- Carries the thrust of an air cylinder to a moving plate. Datum: the plate end, z toward the piston.
- A 7/16-20 tapped hole in the plate takes z = 0 to 12.7; a 6.35 mm jam nut follows.
- A bronze bushing, bore at least 11.19 mm, guides the rod from z = 29 to 48 when retracted. The rod seal sits just behind it. Both shift 25.4 mm toward the piston end of the rod at full stroke.
- The seal's lip is 10.5 mm when free. The rod is pushed through it, piston end first.
- The piston's front face is at z = 103.85. It has an 11.11 mm seat 3.5 mm deep, then a 3/8-24 thread to 19.05 mm from that face.
- A spanner must hold the rod while either thread is tightened.
- 1,890 N push, 1,800 N pull. Splashes. 1,000 a year.

A seal runs on this rod in splashed air, so it needs a smooth surface that won't rust. I use 303 stainless, which threads well. The bar is sawn, ground centreless to 11.07 mm, turned and threaded at both ends, then polished.

The shoulder lies at z = 107.35, on the floor of the piston's seat. A 15° taper there narrows to 10.43 mm, so it enters the 10.5 mm seal lip without cutting it. The stud is 15 mm long and stops 0.55 mm inside the piston. Its 8.1 mm relief is the weakest section: 1,800 / 51.5 = 35 MPa.

The plate thread is 21 mm long, enough for the plate and jam nut with 2 mm over. Spanner flats 9.5 mm apart lie from z = 22 to 27. They stay 2 mm outside the bushing when retracted, so neither flats nor thread reach the bushing or seal.

CAD program (FreeCAD, mm):

```python
"""Piston rod. Origin: the end that is screwed into the plate."""

from math import radians, tan

import FreeCAD as App
import Part
from FreeCAD import Vector

IN = 25.4
STUD_THREAD = (3 / 8 * IN, IN / 24, 8.5)  # 3/8-24 UNF
STROKE = 1 * IN
GAP = 0.5 * IN  # plate to block, retracted
RECESS_DEPTH = 9 / 16 * IN
WEB = 3 / 16 * IN
CAP_X = RECESS_DEPTH + WEB  # the front cap's shoulder
JOINT_W = 3  # the cap's groove
SHANK_L = 6
SPIGOT_L = JOINT_W + SHANK_L
ROD_SEAT = 3.5  # the rod's pilot in the piston
FRONT_BODY_L = 25
ROD_BORE = 7 / 16 * IN
ROD_D = ROD_BORE - 0.04  # suits the 7/16-20 thread, the rod seal and the piston's seat
ROD_LEAD, ROD_LEAD_ANGLE = 1.2, 15  # at the stud's shoulder; it starts inside the rod seal's free lip
ROD_SHOULDER_D = ROD_D - 2 * ROD_LEAD * tan(radians(ROD_LEAD_ANGLE))
ROD_IN_PLATE = 0.5 * IN
ROD_CHAMFER = 0.9
ROD_AF, ROD_FLAT_AT, ROD_FLAT_L = 3 / 8 * IN, 22, 5
STUD_L, STUD_RELIEF_D, STUD_RELIEF_W, STUD_CHAMFER = 15, 8.1, 2.2, 0.7
TUBE_X = CAP_X + FRONT_BODY_L
PISTON_X = TUBE_X + SPIGOT_L + STROKE
ROD_X = -GAP - ROD_IN_PLATE
ROD_L = PISTON_X + ROD_SEAT - ROD_X  # to the stud's shoulder


def half_section(points):
    """The (radius, z) outline of a round piece, to revolve about Z."""
    corners = [Vector(r, 0, z) for r, z in points]
    return Part.Face(Part.makePolygon(corners + corners[:1]))


rod, stud, end = ROD_D / 2, STUD_THREAD[0] / 2, ROD_L + STUD_L
part = half_section([
    (0, 0), (rod - ROD_CHAMFER, 0), (rod, ROD_CHAMFER), (rod, ROD_L - ROD_LEAD), (ROD_SHOULDER_D / 2, ROD_L),
    (STUD_RELIEF_D / 2, ROD_L), (STUD_RELIEF_D / 2, ROD_L + STUD_RELIEF_W), (stud, ROD_L + STUD_RELIEF_W),
    (stud, end - STUD_CHAMFER), (stud - STUD_CHAMFER, end), (0, end),
]).revolve(Vector(0, 0, 0), Vector(0, 0, 1), 360)

# Spanner flats
for y in (ROD_AF / 2, -ROD_AF / 2 - ROD_D):
    part = part.cut(Part.makeBox(ROD_D, ROD_D, ROD_FLAT_L, Vector(-ROD_D / 2, y, ROD_FLAT_AT)))

result = part
Part.show(result)
```
